A small laser scanner looks forward through a slot in a robot's covers and must hang beside the edge of a base plate. Datum: the centre of the scanner's foot; x to the right, y to the rear, z up.

- Scanner: 50 × 50 mm foot, 130 g, with M3 threads underneath at x = ±20.
- Base plate: top face at z = 40, edge at x = 58. It has M4 threads at x = 65, y = −1 and 13.
- Viewing slot: from z = 43 to 51. The bracket must stay below it.
- A lead leaves the scanner's right side at y = −14, z = 10.
- A belt guard stands behind, from y = 26.
- The scanner goes in from above, already on its bracket.
- Quantity: 1,500 a year.

The scanner's foot hangs 40 mm below the plate that carries it, so a strip bent to a Z links the two: a shelf under the scanner, an upright and a flange on the plate. It is 2 mm S235, laser-cut with two bends and zinc plated; 130 g asks for no more.

The upright stands at x = 53 to 55, which leaves 3 mm to the plate's edge and 28 mm beside the scanner. The flange's top is at z = 42, 1 mm under the viewing slot. Because it lies on top of the plate, scanner and bracket drop in together and are screwed down from above. The M4 button heads, 2.2 mm high, reach z = 44.2 and so stand 1.2 mm into the slot, but beside the scanner: from straight ahead to 85° on the right they hide nothing.

The strip is 28 mm wide but set 6 mm to the rear, from y = −8 to 20. Its front edge then clears the lead at y = −14, its back edge clears the belt guard, and both M4 holes fall within it.

CAD program (FreeCAD, mm):

```python
"""Scanner bracket. Hangs the scanner so that it looks through the viewing slot; origin under the scanner."""

import FreeCAD as App
import Part
from FreeCAD import Vector

CLEAR = {3: 3.4, 4: 4.5, 5: 5.5, 6: 6.6, 8: 8.5}
BRACKET_T = 2
BASE_Z, BASE_T = 158, 6
BASE_TOP = BASE_Z + BASE_T
SCANNER_Y = -207
SCANNER_Z = 124
SCANNER_HOLES = 40
BELT_GAP = 58
SCANNER_SCREWS = [(65, -194), (65, -208)]


def near(shapes, point):
    return min(shapes, key=lambda s: s.CenterOfMass.distanceToPoint(point))


half, top = BRACKET_T / 2, BASE_TOP - SCANNER_Z
left, right = BELT_GAP - 4 - half, BELT_GAP - 4 + half

# Sheet bent at right angles; the inner radius is the thickness
points = [
    Vector(-27, -8, -BRACKET_T),
    Vector(right, -8, -BRACKET_T),
    Vector(right, -8, top),
    Vector(73, -8, top),
    Vector(73, -8, top + BRACKET_T),
    Vector(left, -8, top + BRACKET_T),
    Vector(left, -8, 0),
    Vector(-27, -8, 0),
]
bracket = Part.Face(Part.makePolygon(points + points[:1])).extrude(Vector(0, 28, 0))
inner = [Vector(left, 6, 0), Vector(right, 6, top)]
outer = [Vector(right, 6, -BRACKET_T), Vector(left, 6, top + BRACKET_T)]
bracket = bracket.makeFillet(BRACKET_T, [near(bracket.Edges, p) for p in inner])
bracket = bracket.makeFillet(2 * BRACKET_T, [near(bracket.Edges, p) for p in outer])

holes = [(x, 0, CLEAR[3] / 2) for x in (-SCANNER_HOLES / 2, SCANNER_HOLES / 2)]
holes += [(x, y - SCANNER_Y, CLEAR[4] / 2) for x, y in SCANNER_SCREWS]
for x, y, r in holes:
    bracket = bracket.cut(Part.makeCylinder(r, top + 4 * BRACKET_T, Vector(x, y, -2 * BRACKET_T)))

result = bracket
Part.show(result)
```
